- Carries the three jaw guides of a gripper and covers its racks. 3,000 a year, indoors.
- Datum: pinion axis on the body's top face. Jaws travel at -60, 60 and 180 degrees; "out" runs along each, "side" across it.
- Drive plate below: 5 mm thick, radius 34.47 with flats at 28.47 (0, 120, 240 degrees); M3 threads at radius 26 on those angles.
- Rails on top, at z = 14: 33 x 7 mm, M2 screws at out 9.5 and 24.5, side 8. Carriages run 1.5 mm above that face.
- Jaw legs, 9 x 7.5 mm: centre at out 28.5, side -4.75 when open, and 10 mm further in when closed. They reach down to z = 10 and must be stopped at both ends.
- Racks and pinion move between z = 5.5 and 9.5.
- Load on one jaw: 150 N down, 0.62 N m.

Rail seats and leg slots must agree with each other, so they are cut in one set-up from above, in 6061-T6. The piece is then hollowed from below.

The roof is 4 mm thick, enough for 3.5 mm of M2 thread under each rail. Beside each rail stands a shoulder 1 mm high, which sets the rail's line and still passes 0.5 mm under the carriage.

Below, a 1.5 mm skirt fits round the drive plate, and a 1 mm ledge and three screw bosses rest on it. The skirt ends 0.2 mm above the body; if it touched there, the head could rock.

Each slot is 19.04 mm long in its lower 1.5 mm and longer above. The leg therefore stops near its foot, close to the rack that pushes it, after 10 mm of travel.

The model, in CadQuery:

```python
"""Head."""

import math
import cadquery as cq

SCREWS = {
    2: dict(pitch=0.4, clear=2.4, bore=4.2, head=3.8, key=1.5, cone=4.5),
    2.5: dict(pitch=0.45, clear=2.9, bore=5.0, head=4.5, key=2.0, cone=5.6),
    3: dict(pitch=0.5, clear=3.4, bore=6.0, head=5.5, key=2.5, cone=6.7),
    4: dict(pitch=0.7, clear=4.5, bore=7.5, head=7.0, key=3.0, cone=9.0),
}
EDGE = 0.3  # broken edges and lead-ins
HEAD_R, HEAD_FLAT, HEAD_H, HEAD_EDGE = 36, 30, 14, 0.5
HEAD_TOP_WALL, SKIRT, LEDGE, NEST_R = 4, 1.5, 1, 6
SKIRT_GAP = 0.2  # the skirt ends short of the body, so that the head seats on the drive plate alone
HEAD_SCREW = 3
HEAD_SCREW_R = 26
HEAD_SINK = 3.5
HEAD_BOSS_R, HEAD_BOSS_BLEND = 4, 4.5
SLOT_GAP, SLOT_OVERRUN, SLOT_R = 1, 1.2, 3
STOP_UNDER, STOP_GAP, STOP_R = 2.5, 0.02, 2  # the slot's lower part stops the leg
SHOULDER_W, SHOULDER_H, SHOULDER_FROM, SHOULDER_TO = 1.2, 1, 3, 32
JAW_ANGLES = (-60, 60, 180)
STROKE = 10
RAIL_W = 7
RAIL_OUT, RAIL_SIDE, RAIL_PITCH = 17, 8, 15
RAIL_SCREW = 2
CARRIAGE_OUT = 22  # jaws open
CARRIAGE_W = 17
JAW_OUTER = 11
LEG_L, LEG_W, LEG_GAP = 9, 7.5, 0.5
RACK_FACE = 4
PLATE_T = 5
LEG_AT = (JAW_OUTER - LEG_L / 2, -(CARRIAGE_W + LEG_W) / 2 - LEG_GAP)
LEG_OUT, LEG_SIDE = CARRIAGE_OUT + LEG_AT[0], RAIL_SIDE + LEG_AT[1]


def polar(radius, angle):
    return radius * math.cos(math.radians(angle)), radius * math.sin(math.radians(angle))


HEAD_SCREWS = [polar(HEAD_SCREW_R, a + 60) for a in JAW_ANGLES]
RAIL_SCREWS = [(RAIL_OUT + k * RAIL_PITCH / 2, RAIL_SIDE) for k in (-1, 1)]


def bored(d, deep, lead):
    """The room of a hole that goes down from z = 0, with a lead-in."""
    return (
        cq.Workplane("XZ")
        .polyline([(0, 0), (d / 2 + lead, 0), (d / 2, -lead), (d / 2, -deep), (0, -deep)])
        .close()
        .revolve(360, (0, 0, 0), (0, 1, 0))
    )


def head_plan(height, inset=0.0, corner=0.0):
    plan = (
        cq.Workplane("XY")
        .polygon(3, 4 * (HEAD_FLAT - inset))
        .extrude(height)
        .rotate((0, 0, 0), (0, 0, 1), 180)
        .intersect(cq.Workplane("XY").circle(HEAD_R - inset).extrude(height))
    )
    if corner:
        plan = plan.edges("|Z").fillet(corner)
    return plan


def by_boss(edge):
    c = edge.Center()
    return min(math.dist((c.x, c.y), p) for p in HEAD_SCREWS) < HEAD_BOSS_R + EDGE


def rack_room(height):
    bosses = cq.Workplane("XY").polarArray(HEAD_SCREW_R, 0, 360, 3).circle(HEAD_BOSS_R).extrude(height)
    return (
        head_plan(height, SKIRT + LEDGE, NEST_R)
        .cut(bosses)
        .edges("|Z")
        .filter(by_boss)
        .fillet(HEAD_BOSS_BLEND)
    )


def leg_slot(overrun, corner, deep):
    return (
        cq.Workplane("XY", origin=(LEG_OUT - STROKE / 2, LEG_SIDE, HEAD_H))
        .rect(LEG_L + STROKE + 2 * overrun, LEG_W + 2 * SLOT_GAP)
        .extrude(-deep)
        .edges("|Z")
        .fillet(corner)
    )


screw = SCREWS[HEAD_SCREW]
top = cq.Workplane("XY", origin=(0, 0, HEAD_H))

rail_shoulder = (
    top.center((SHOULDER_FROM + SHOULDER_TO) / 2, RAIL_SIDE + (RAIL_W + SHOULDER_W) / 2)
    .rect(SHOULDER_TO - SHOULDER_FROM, SHOULDER_W)
    .extrude(SHOULDER_H)
)
upper_slot = leg_slot(SLOT_OVERRUN, SLOT_R, STOP_UNDER)
lower_slot = leg_slot(STOP_GAP, STOP_R, HEAD_H - PLATE_T - RACK_FACE)
rail_holes = top.pushPoints(RAIL_SCREWS).circle(RAIL_SCREW / 2).extrude(-HEAD_TOP_WALL)

# nest for the drive plate and room for the racks
head = (
    head_plan(HEAD_H - SKIRT_GAP)
    .translate((0, 0, SKIRT_GAP))
    .faces(">Z")
    .edges()
    .chamfer(HEAD_EDGE)
    .cut(head_plan(PLATE_T, SKIRT, NEST_R))
    .faces("<Z")
    .edges()
    .chamfer(EDGE)
    .cut(rack_room(HEAD_H - HEAD_TOP_WALL))
)
for angle in JAW_ANGLES:
    head = head.union(rail_shoulder.rotate((0, 0, 0), (0, 0, 1), angle))
    for room in (upper_slot, lower_slot, rail_holes):
        head = head.cut(room.rotate((0, 0, 0), (0, 0, 1), angle))

head = head.cut(top.pushPoints(HEAD_SCREWS).circle(screw["clear"] / 2).extrude(-HEAD_H))
for x, y in HEAD_SCREWS:
    head = head.cut(bored(screw["bore"], HEAD_SINK, EDGE / 2).translate((x, y, HEAD_H)))

result = head
```
